The lid of a small robot's chest also carries the neck servo and ties four upright plates together.

Datum: z = 0 is the lid's top, x sideways, y backward; the neck axis is at (0, 6).
- Neck servo, hung from below: flange at z = −2, M2.5 threads at (±15, 2) and (±15, 36). Its body spans y = −6 to 45. Its cover comes up through the lid within x = ±12, y = −6 to 39.
- Side plates at x = ±33.7: M3 clearance holes at y = −33.5 and 51.5, z = −8.
- Front plate at y = −38 and back plate at y = 56: M2.5 clearance holes at x = ±27, z = −3.
- The neck and each shoulder can twist it with 2.8 N m.
- All screws come from outside. Make six a year.

Screws enter this part from four sides, so its edges must be thick enough to tap, while the servo wants only a thin deck. That means milling from 6061-T6 plate: a 2 mm deck between a front and a rear rail, each 9 mm deep and 12 mm high.

The rails are 76 mm apart, which lets the servo's body hang between them with 2 mm to spare at the back. The deck has a window for the cover and four screw holes. The neck's 2.8 N m is about 31 N on each screw.

Each rail is tapped M3 in both ends, 6.5 mm deep, and M2.5 twice in its outer face, 5.5 mm deep. The two kinds of hole cross near the corners, but at different heights, so 2.2 mm of metal stays between them. The end screws are 85 mm apart, so a shoulder's 2.8 N m loads them with only 33 N.

The model, in build123d:

```python
"""Top frame. A deck for the neck servo between a front and a rear rail; z = 0 is its top."""

from types import SimpleNamespace
from build123d import *

SHEET = 2
CLEAR = {2: 2.2, 2.5: 2.7, 3: 3.2}
PITCH = {2: 0.4, 2.5: 0.45, 3: 0.5}
SMALL = SimpleNamespace(
    name="Small", half=17.8, head=11.8, tail=38.8, cover=12, cover_end=33, core=12, neck=12, core_end=32,
    flange=14.8, lip=2.8, case=17.75, seat=16.5, fork=20.5, row=15, rows=(4, -13, -30), end=(8.5, -36),
    horn=22, circle=16, screw=2, boss=8.4, boss_h=0, socket=-21.5, socket_z=0, label=(14, 6, -24),
    bearing=(6, 10, 3), rings=(7.3, 8.7), ring_z=1.5, idler_phase=45, idler_hole=8.6, idler_screw=12,
    rated=1.3, peak=2.8, speed=360, amps=(0.7, 1.5))
COVER_GAP = 0.3
AXES_Y = 6  # waist, shoulders and neck stand behind the hips
SHOULDER_HORN_X = 76
FRONT_Y, BACK_Y = -38, 56  # depth
TOP_Z = 208
RAIL_H = 12
RAIL_D = 9
MOUNT_T = 7
MOUNT_X = SHOULDER_HORN_X - SMALL.fork - SMALL.flange
CHEST_W = 2 * (MOUNT_X - MOUNT_T)
RAIL_END_SCREWS = [(FRONT_Y + RAIL_D / 2, 200), (BACK_Y - RAIL_D / 2, 200)]
RAIL_SCREWS, RAIL_THREAD, RAIL_END_THREAD = [(-27, 205), (27, 205)], 5.5, 6.5
X = Vector(1, 0, 0)
Y = Vector(0, 1, 0)
DOWN = (Align.CENTER, Align.CENTER, Align.MAX)


def outline(*corners, mode=Mode.ADD):
    """A sketch face through corners (x, y) or (x, y, radius)."""
    face = Face(Wire.make_polygon([c[:2] for c in corners]))
    for x, y, r in (c for c in corners if len(c) == 3):
        face = face.fillet_2d(r, [face.vertices().sort_by_distance((x, y, 0))[0]])
    add(face, mode=mode)


def both(*corners):
    """The corners of a right half, then those of its mirror image."""
    return [*corners, *[(-c[0], *c[1:]) for c in reversed(corners)]]


def holes(points, d):
    with Locations(*points):
        Circle(d / 2, mode=Mode.SUBTRACT)


def tapped(places, d, depth):
    """Blind tapped holes, drilled three pitches deeper than the thread."""
    with Locations(*places):
        Cylinder(d / 2, depth, align=DOWN, mode=Mode.SUBTRACT)
        Cylinder((d - PITCH[d]) / 2, depth + 3 * PITCH[d], align=DOWN, mode=Mode.SUBTRACT)


def flange_points(servo, rows=(0, 1, 2), end=False, sides=(-1, 1)):
    """The servo's M2.5 flange nuts: those of some rows along its sides, and the two at its tail."""
    return [(s * servo.row, servo.rows[k]) for k in rows for s in sides] + [(s * servo.end[0], servo.end[1]) for s in (-1, 1) if end]


def cover_window(servo, to=None, x=0, y=0, way=1):
    """Clears the servo's raised cover and its horn; way: the side on which the servo's head lies."""
    half, head = servo.cover + COVER_GAP, to or servo.head + 0.5
    corners = both((half, -servo.cover_end - COVER_GAP, 3), (half, head, 3))
    outline(*[(x + a, y + way * b, r) for a, b, r in corners], mode=Mode.SUBTRACT)


SHOULDER_SCREWS = flange_points(SMALL, rows=(0, 2))

half = CHEST_W / 2
with BuildPart() as frame:
    with BuildSketch():
        outline(*both((half, FRONT_Y), (half, BACK_Y)))
        cover_window(SMALL, None, 0, AXES_Y, -1)
        holes([(x, AXES_Y - y) for x, y in SHOULDER_SCREWS], CLEAR[2.5])
    extrude(amount=-SHEET)
    with BuildSketch():
        with Locations((0, FRONT_Y + RAIL_D / 2), (0, BACK_Y - RAIL_D / 2)):
            Rectangle(CHEST_W, RAIL_D)
    extrude(amount=-RAIL_H)
    tapped([Plane((k * half, y, z - TOP_Z), z_dir=X * k) for y, z in RAIL_END_SCREWS for k in (1, -1)], 3, RAIL_END_THREAD)
    tapped([Plane((x, y, z - TOP_Z), z_dir=Y * k) for x, z in RAIL_SCREWS for y, k in ((FRONT_Y, -1), (BACK_Y, 1))], 2.5, RAIL_THREAD)

result = frame.part
```
